A vehicle's drive box rocks by about 3 degrees on two opposed pivots, fore and aft, to follow the floor. Each pivot is the 16 mm shoulder of a fixed screw. It passes through a 12 mm steel end plate of the box, which has a reamed 20 mm hole. You are designing the bearing between them.

Datum: the plate's inner face. A steel shaft foot faces it, 2.3 mm away, flat for at least 14 mm round the pivot's axis. On the outer side the screw's head stands 1.7 mm off the plate.

The worst case is hard braking: 3.4 kN across the pivot, and 1.6 kN along it, pressing the plate towards the foot. Movement is slow and small. Dust gets in, and nobody will grease it. Two per vehicle make 600 a year.

The load comes both across and along the pivot, so the bush needs a barrel and a flange. I turn it from phosphor bronze, which stands slow rocking under pressure on a steel shoulder.

The barrel fills the 12 mm plate. With the flange it bears on 13 mm between chamfers: 3400 / (16 x 13) = 16 MPa. The flange is 28 mm across and 2 mm thick. It sits in the 2.3 mm gap with 0.3 mm of play and takes the thrust at 1600 / 386 mm² = 4 MPa, so steel never rubs on steel.

The outside is 20.06 mm, a press fit in the 20 mm hole. Pressing closes the bore, so I turn that to 16.1 mm. Chamfers of 0.5 mm lead the bush into the plate and the screw into the bush.

CAD program (build123d, mm):

```python
"""Rocker bush."""

from build123d import *

PLATE = 12
PIVOT_D = 16
BUSH_D = 20
BUSH_FLANGE = (28, 2)
BUSH_TIGHT = 0.06
BUSH_PLAY = 0.1


def outline(plane, *corners):
    """A polygon. A corner's third number rounds it, or if negative chamfers it."""
    points = [c[:2] for c in corners]
    area = sum(a[0] * b[1] - a[1] * b[0] for a, b in zip(points, points[1:] + points[:1]))
    with BuildSketch(plane) as sketch:
        Polygon(*(points if area > 0 else points[::-1]), align=None)
        for a, b, size in (c for c in corners if len(c) == 3):
            corner = sketch.vertices().sort_by_distance((a, b, 0))[0]
            fillet(corner, size) if size > 0 else chamfer(corner, -size)
    return sketch.sketch


def turned(*corners):
    """Revolves a half section of (radius, z) about z."""
    revolve(outline(Plane.XZ, *corners), Axis.Z)


bore, outside, (flange, t) = (PIVOT_D + BUSH_PLAY) / 2, (BUSH_D + BUSH_TIGHT) / 2, BUSH_FLANGE
with BuildPart() as part:
    turned((bore, -t, -0.5), (flange / 2, -t), (flange / 2, 0), (outside, 0), (outside, PLATE, -0.5), (bore, PLATE, -0.5))

result = part.part
```
